Surgeons steer a microscope head by two handgrips. This part holds the left grip out from the head's tilting shaft. Measure from the knuckle's centre on that shaft: outward to the left, to the rear, and down.

- The knuckle is 36 mm in diameter, with a rearward socket of 16.1 mm bore that starts 8 mm from its centre.
- The grip's sleeve runs fore and aft, 69 mm outward and 24 mm down. It takes a 16 mm round end, which should finish 102 mm to the rear.
- The grip's middle is 90 mm to the rear, and it hangs 160 mm below its sleeve.
- A 100 N pull at the grip's foot must do no damage.
- The joint to the knuckle is permanent; the knuckle is stainless.
- Drapes and gloves slide over it, and it is wiped with disinfectant daily.
- 200 a year.

Both ends are round 16 mm seats that run fore and aft, offset 69 mm sideways and 24 mm down. One bent tube covers that with two right-angle bends, and leaves no edges or joints to catch a drape.

I take 16 × 2 mm stainless tube. The foot of the grip lies 69 mm outward of the tube's root, 72 mm behind it and 184 mm below, a lever of up to 209 mm. So 100 N makes 20.9 N m; over a section modulus of 275 mm³ that is 76 MPa, well within 304's yield of about 205. The same steel as the knuckle makes for a simple weld and stands up to disinfectant.

The bends have a 24 mm radius, 1.5 diameters. That leaves 37 mm of straight tube at the far end, so the grip's sleeve has a true length to sit on.

CAD program (FreeCAD, mm):

```python
"""Left grip arm. The knuckle's centre is at (-171, 0, 0), on the shaft's axis; -x is outward to the left, +y to the rear, +z up."""

import math
import FreeCAD as App
import Part
from FreeCAD import Vector


def corner(before, at, after, radius):
    """Start, middle and end of the arc that rounds a corner."""
    u, v = (before - at).normalize(), (after - at).normalize()
    half = u.getAngle(v) / 2
    reach = radius / math.tan(half)
    return at + u * reach, at + (u + v).normalize() * (radius / math.sin(half) - radius), at + v * reach


def bent_path(corners):
    """A path through points (x, y, z) or (x, y, z, bend radius)."""
    at = [Vector(*c[:3]) for c in corners]
    edges = []
    last = at[0]
    for k in range(1, len(at) - 1):
        start, middle, end = corner(*at[k - 1:k + 2], corners[k][3])
        edges.append(Part.LineSegment(last, start).toShape())
        edges.append(Part.Arc(start, middle, end).toShape())
        last = end
    edges.append(Part.LineSegment(last, at[-1]).toShape())
    return Part.Wire(edges)


def bent_tube(corners, diameter, wall=0):
    path = bent_path(corners)
    start = Vector(*corners[0][:3])
    direction = Vector(*corners[1][:3]) - start

    def rod(radius):
        profile = Part.Wire([Part.Circle(start, direction, radius).toShape()])
        return path.makePipeShell([profile], True, False)

    piece = rod(diameter / 2)
    if wall:
        piece = piece.cut(rod(diameter / 2 - wall))
    return piece


DRIVE_LENGTH = 78
CHEEK_X = -72
LEFT_KNUCKLE_X = CHEEK_X - DRIVE_LENGTH - 7
KNUCKLE_LENGTH = 28
GRIP_ARM_D = 16
GRIP_ARM_WALL = 2
GRIP_ARM_END = 12
LEFT_GRIP = (-240, 90, -24)
LEFT_ARM_X = LEFT_KNUCKLE_X - KNUCKLE_LENGTH / 2
LEFT_ARM_PATH = [(LEFT_ARM_X, 8, 0), (LEFT_ARM_X, 41, 0, 24), (LEFT_GRIP[0], 41, LEFT_GRIP[2], 24), (LEFT_GRIP[0], LEFT_GRIP[1] + GRIP_ARM_END, LEFT_GRIP[2])]


def make_left_grip_arm():
    return bent_tube(LEFT_ARM_PATH, GRIP_ARM_D, GRIP_ARM_WALL)


result = make_left_grip_arm()
Part.show(result)
```
